An inflatable robot leg ends in a fitting that must swing freely under the body, about twice a second. This arm carries the left leg's fitting. Order quantity: 5 a year.

Datum: the pivot axis, along Y, at the middle of the body's pivot pad; Y outward, X forward, Z up, in mm.

- The pad is 5 wide and stays within 9.1 of the axis on its underside. A shoulder screw, 4 in diameter and 12 long between head and washer, slides through it.
- The arm runs on two dry bushes, 4 bore, 5.5 outside, 3 long, one on each side of the pad.
- Fitting: 1/4-28 UNF thread, 7.5 long, with a lock ring 2 thick. Its axis crosses the pivot axis squarely at Y 19.75, and its shoulder seats 13 from the pivot.
- Forward swing ends at 65° from straight down, against a flat plate at Z 5.5.
- Backward swing ends at 18°, against a fixed socket at the same Y. That socket is 13 across and lies 8 to 13 from the point X -10, Z 1.5, pointing 29° back. Its front is cut flat, on a plane through X -9.17, Z -8.83 that points 23.5° back.
- The leg pushes along the fitting with up to 3.2 N.

The leg pushes well to one side of the pivot, so the bushes should sit far apart. The screw's shoulder allows a fork 11.7 mm wide with 0.3 mm of end play. With 3 mm cheeks the bush centres are 8.7 mm apart, and the 5.7 mm slot leaves the pad 0.35 mm each side.

The arm is printed in PETG, web and socket on the bed and fork upright. Both bush seats are reamed to 5.47 mm in one pass, so they line up and grip the bushes.

The slot is 9.6 mm deep and clears the pad's underside. Below it 8 × 3.4 mm of web remains, at about 2.6 MPa. A 4 mm fillet joins the outer cheek to the web.

The forward stop is a flat on the cheeks, 4 to 5.5 mm ahead of the pivot. Friction would have to exceed 4/5.5 = 0.73 to wedge it. At the rear, the socket is cut on the plane midway between the two sockets, so they meet face to face.

The model, in CadQuery:

```python
"""Left hinge arm. Fork, web and socket for the limb's outlet end. The pad guides the cheeks, and they keep the pivot screw between its head and washer.

Drawn hanging straight down. Y counts from the middle of the body, so the brief's datum lies at Y = 13.75 here; X and Z are the brief's.
"""

import math
import cadquery as cq

LEAD_IN = 0.3
PLATE_LOW = 5.5
FIN_Y = 13
FIN_T = 3.5
BRACKET_X, BRACKET_Z = -10, 1.5
LIMB_Y = 33.5
RAKE = 29
SWING_BACK, SWING_FORWARD = -18, 65
SOCKET_TOP, SOCKET_LOW = 8, 13
SOCKET_FLATS, SOCKET_CORNER_R, SOCKET_BORE = 13, 3, 6.7
WEB_W = 8
CHEEK_T = 3
ARM_HUB_R, GUSSET, FORK_DEPTH = 4.7, 4, 9.6
STOP_FROM, STOP_TO = 4, 5.5  # flat on the cheeks that meets the plate at the end of the forward swing, too far ahead to wedge
PIVOT_L = 12
BUSH_D = 5.5
END_PLAY = 0.3
SEAT_L = 5
PRESS = 0.03
BUSH_SEAT = BUSH_D - PRESS
HINGE_Y = FIN_Y + (SEAT_L - FIN_T) / 2
FORK_W = PIVOT_L - END_PLAY
HINGE_SLOT = FORK_W - 2 * CHEEK_T


def toward(angle):
    """The way in the side plane that lies this many degrees forward of straight down."""
    return cq.Vector(math.sin(math.radians(angle)), 0, -math.cos(math.radians(angle)))


def mouths(part, bore):
    return part.edges("%CIRCLE").filter(lambda e: abs(e.radius() - bore / 2) < 0.01)


def socket_bar(width, start, socket):
    """Bar from Y = start to its eight-sided socket."""
    height = SOCKET_LOW - SOCKET_TOP
    floor = cq.Workplane("XY", origin=(0, 0, -SOCKET_LOW))
    head = (
        floor.polygon(8, SOCKET_FLATS / math.cos(math.pi / 8))
        .extrude(height)
        .rotate((0, 0, 0), (0, 0, 1), 22.5)
        .translate((0, socket, 0))
    )
    return (
        cq.Workplane("XY", origin=(0, (start + socket) / 2, -SOCKET_LOW))
        .rect(width, socket - start)
        .extrude(height)
        .union(head)
        .edges("|Z")
        .filter(lambda e: e.Center().y > LIMB_Y - SOCKET_FLATS)
        .fillet(SOCKET_CORNER_R)
        .cut(cq.Workplane("XY", origin=(0, socket, -SOCKET_LOW)).circle(SOCKET_BORE / 2).extrude(height))
    )


def blend(y, side, radius):
    """Section of the fillet between the top of a bar and the face of a cheek at that Y."""
    bulge = radius * (1 - math.sqrt(0.5))
    return (
        cq.Workplane("YZ")
        .moveTo(y, -SOCKET_TOP)
        .lineTo(y + side * radius, -SOCKET_TOP)
        .threePointArc((y + side * bulge, bulge - SOCKET_TOP), (y, radius - SOCKET_TOP))
        .close()
    )


def rear_stop():
    """The plane on which a hinged socket meets the fixed one at the end of the backward swing; its Z points forward."""
    middle = (SOCKET_TOP + SOCKET_LOW) / 2
    fixed = cq.Vector(BRACKET_X, 0, BRACKET_Z) + toward(-RAKE) * middle
    hinged = toward(SWING_BACK) * middle
    return cq.Plane(
        origin=(fixed + hinged) * 0.5,
        xDir=cq.Vector(0, 1, 0),
        normal=toward(90 + (SWING_BACK - RAKE) / 2),
    )


inner, outer = (HINGE_Y + side * FORK_W / 2 for side in (-1, 1))
swing = math.radians(SWING_FORWARD)
stop = [
    (x * math.cos(swing) + PLATE_LOW * math.sin(swing), PLATE_LOW * math.cos(swing) - x * math.sin(swing))
    for x in (STOP_TO, STOP_FROM)
]

arm = socket_bar(WEB_W, inner, LIMB_Y)
arm = mouths(arm, SOCKET_BORE).chamfer(LEAD_IN)

# stop face
arm = arm.cut(
    cq.Workplane(rear_stop())
    .rect(3 * LIMB_Y, SOCKET_FLATS)
    .extrude(-SOCKET_FLATS)
    .rotate((0, 0, 0), (0, 1, 0), SWING_BACK)
)

cheek = (
    cq.Workplane("XZ")
    .circle(ARM_HUB_R)
    .extrude(CHEEK_T / 2, both=True)
    .polyline([(-WEB_W / 2, -SOCKET_TOP), (WEB_W / 2, -SOCKET_TOP), *stop,
               (2.5, ARM_HUB_R - 0.7), (-ARM_HUB_R, 0)])
    .close()
    .extrude(CHEEK_T / 2, both=True)
    .cut(cq.Workplane("XZ").circle(BUSH_SEAT / 2).extrude(CHEEK_T, both=True))
)
for side in (-1, 1):
    arm = arm.union(cheek.translate((0, HINGE_Y + side * (HINGE_SLOT + CHEEK_T) / 2, 0)))
arm = (
    mouths(arm, BUSH_SEAT)
    .filter(lambda e: abs(e.Center().y - HINGE_Y) > (HINGE_SLOT + CHEEK_T) / 2)
    .chamfer(0.2)
)

arm = arm.cut(
    cq.Workplane("XY", origin=(0, HINGE_Y, -FORK_DEPTH))
    .box(WEB_W, HINGE_SLOT, FORK_DEPTH, centered=(True, True, False))
)
arm = arm.union(blend(outer, 1, GUSSET).extrude(WEB_W / 2, both=True))

# lead-in for the pad
wide = HINGE_SLOT / 2 + LEAD_IN
narrow = wide - 1 / math.tan(math.radians(73))
arm = arm.cut(
    cq.Workplane("YZ", origin=(0, HINGE_Y, ARM_HUB_R))
    .polyline([(-wide, 0), (-narrow, -1), (narrow, -1), (wide, 0)])
    .close()
    .extrude(WEB_W, both=True)
)

result = arm
```
